The cleaning head of a floor machine is raised by two arms on a common tube. The tube swings on this shaft, which stands still between two chassis plates.

- Chassis plates: 4 mm thick, inner faces 252 mm apart, each with an 8.4 mm hole on the shaft's axis.
- Tube: carries a flanged plain bush of 20 mm bore at each end. Over both flanges it measures 251 mm, and it must stay free to turn.
- The middle of each bush's seat in the tube is 9.5 mm from the chassis plate.
- Motion: 25° in about 8 s, a few times an hour.
- Worst load, with the head jammed at a front corner: 3,000 N at one bush.
- Wet surroundings with detergent; no regular greasing.
- 300 a year.

Bright 304 bar of 20 mm already fits the bushes and doesn't rust under them, so only the ends are machined: faced, chamfered 0.8 mm and tapped.

The shaft is 252 mm long, the full distance between the plates. Its end faces take the clamping force, and the tube keeps 1 mm of end play however hard the screws are tightened.

The 8.4 mm holes suit M8. Each thread is 18 mm deep, so a 20 mm screw with a washer reaches about 14 mm into it.

At the bush the bending moment is 3,000 × 9.5 = 29 N m. The section there, less the tapped hole, has a modulus of about 765 mm³, which gives 37 MPa. The diameter is set by the bushes, not by strength.

The model, in CadQuery:

```python
"""Pivot shaft."""

import math
import cadquery as cq

FRAME_HALF = 126
PIVOT_D = 20
PITCH = {3: 0.5, 4: 0.7, 5: 0.8, 6: 1, 8: 1.25, 10: 1.5}


def tan(degrees):
    return math.tan(math.radians(degrees))


CROSS_THREAD = 18
CROSS_DRILL = 24


def blind_thread(d, thread, drill):
    """A tapped hole down from z = 0, with the drill's point under it."""
    core = round(d - PITCH[d] + 0.01, 1) / 2
    return (
        cq.Workplane("XZ")
        .polyline([(0, 0), (d / 2, 0), (d / 2, -thread), (core, -thread), (core, -drill), (0, -drill - core / tan(59))])
        .close()
        .revolve(360, (0, 0, 0), (0, 1, 0))
    )


hole = blind_thread(8, CROSS_THREAD, CROSS_DRILL).translate((0, 0, FRAME_HALF))

result = (
    cq.Workplane("XY")
    .cylinder(2 * FRAME_HALF, PIVOT_D / 2)
    .faces("|Z")
    .edges()
    .chamfer(0.8)
    .cut(hole)
    .cut(hole.mirror("XY"))
)
```
